At each end of a belt deck, one member joins the two side plates, whose inner faces are 494 mm apart. Measure from the deck's end face and underside. The plates have 6.6 mm holes 14 mm in, at heights of 21 and 43 mm. The belt turns round a roller whose axis is 34 mm in and 84 mm up; the belt's surface has a radius of 27 mm. At one end the roller can be set up to 3.5 mm outward and 6 mm inward. Fingers must not fit between belt and member in the normal position, so that gap must stay below 5 mm. Two 2 mm bottom covers, parted at the middle, start 40.7 mm in, lie flush with the underside, and are screwed on 48 mm in, at 40 and 210 mm to each side of the middle. People see this face and may push it with 200 N. 2,000 a year.

Everything asked for runs along the whole length: face, finger guard, cover ledge and screw points. That suits an extrusion, and about a kilometre a year justifies a die. In 6063-T6 it comes out clean enough to paint.

The section is an L with 2.5 mm walls, 66 mm high with a foot 40 mm deep, rounded 15 mm at the lower edge. A top lip reaches 8 mm inward and stops 4.6 mm from the belt. With the roller only 0.5 mm inward of its normal position that gap already passes 5 mm, and fully slack it opens to 9.7 mm, so the belt must not run with the roller inward of normal.

A ledge 6 mm thick, 2 mm above the underside, reaches 16 mm beyond the foot. It carries the covers and gives their M4 threads enough depth. It also stiffens the member against a push on the face.

Two screw ports are tapped M6, 16 mm deep, at each end. They are slotted open, so the profile has no closed hollow and needs only a simple die. Sawing to 494 mm sets the deck's width.

The model, in OpenSCAD:

```openscad
// Cross member.

$fn = 96;
eps = 0.01;

SIDES = [1, -1];  // right then left, or front then rear
COVER_T = 2;  // the deck's two bottom covers
DECK_W = 540;
RAIL_T = 23;
RAIL_CORNER = 15;
SIDE_X = DECK_W / 2 - RAIL_T;  // inner face of the side plates
MEMBER_H = 66;
MEMBER_WALL = 2.5;
MEMBER_FOOT = 40;
MEMBER_LIP = 16;
PORT_IN = 14;
PORT_HS = [21, 43];
LIP_SCREW_XS = [40, 210];
LIP_SCREW_IN = MEMBER_FOOT + MEMBER_LIP / 2;
TAP_DRILL = 5;  // M6
LIP_H = 6;  // the lip that the deck covers are screwed to

// Points of a quarter arc that starts at angle a and turns by 90 * dir.
function quarter(c, r, a, dir = 1, n = 24) =
    [for (i = [0:n]) c + r * [cos(a + dir * 90 * i / n), sin(a + dir * 90 * i / n)]];

// The cross member's extrusion, in y (inward from its face) and z, with two open screw ports;
// its top lip closes the belt's nip to under 5 mm.
module member_section() {
    w = MEMBER_WALL;
    lip = MEMBER_FOOT + MEMBER_LIP;
    corner = [RAIL_CORNER, RAIL_CORNER];
    difference() {
        union() {
            polygon(concat(
                quarter(corner, RAIL_CORNER, 180),
                [[MEMBER_FOOT, 0], [MEMBER_FOOT, COVER_T], [lip, COVER_T], [lip, COVER_T + LIP_H],
                 [MEMBER_FOOT - 4, COVER_T + LIP_H], [MEMBER_FOOT - 4, w]],
                quarter(corner, RAIL_CORNER - w, 270, -1),
                [[w, MEMBER_H - w], [8, MEMBER_H - w], [8, MEMBER_H]],
                quarter([2, MEMBER_H - 2], 2, 90)
            ));
            for (h = PORT_HS) translate([PORT_IN, h]) {
                translate([1 - PORT_IN, -3 / 2]) square([PORT_IN - 1, 3]);
                circle(6);
            }
        }
        for (h = PORT_HS) translate([PORT_IN, h]) {
            circle(d = TAP_DRILL);
            translate([0, -2.4 / 2]) square([7, 2.4]);
        }
    }
}

PORT_THREAD = 16;

module cross_member() {
    difference() {
        rotate([90, 0, 90])
            linear_extrude(2 * SIDE_X, center = true) member_section();
        for (s = SIDES, h = PORT_HS)
            translate([s * SIDE_X, PORT_IN, h]) rotate([0, -s * 90, 0])
                translate([0, 0, -eps]) cylinder(d = 6, h = PORT_THREAD + eps);
        for (s = SIDES, x = LIP_SCREW_XS)
            translate([s * x, LIP_SCREW_IN, COVER_T - 1]) cylinder(d = 4, h = LIP_H + 2);
    }
}

cross_member();
```
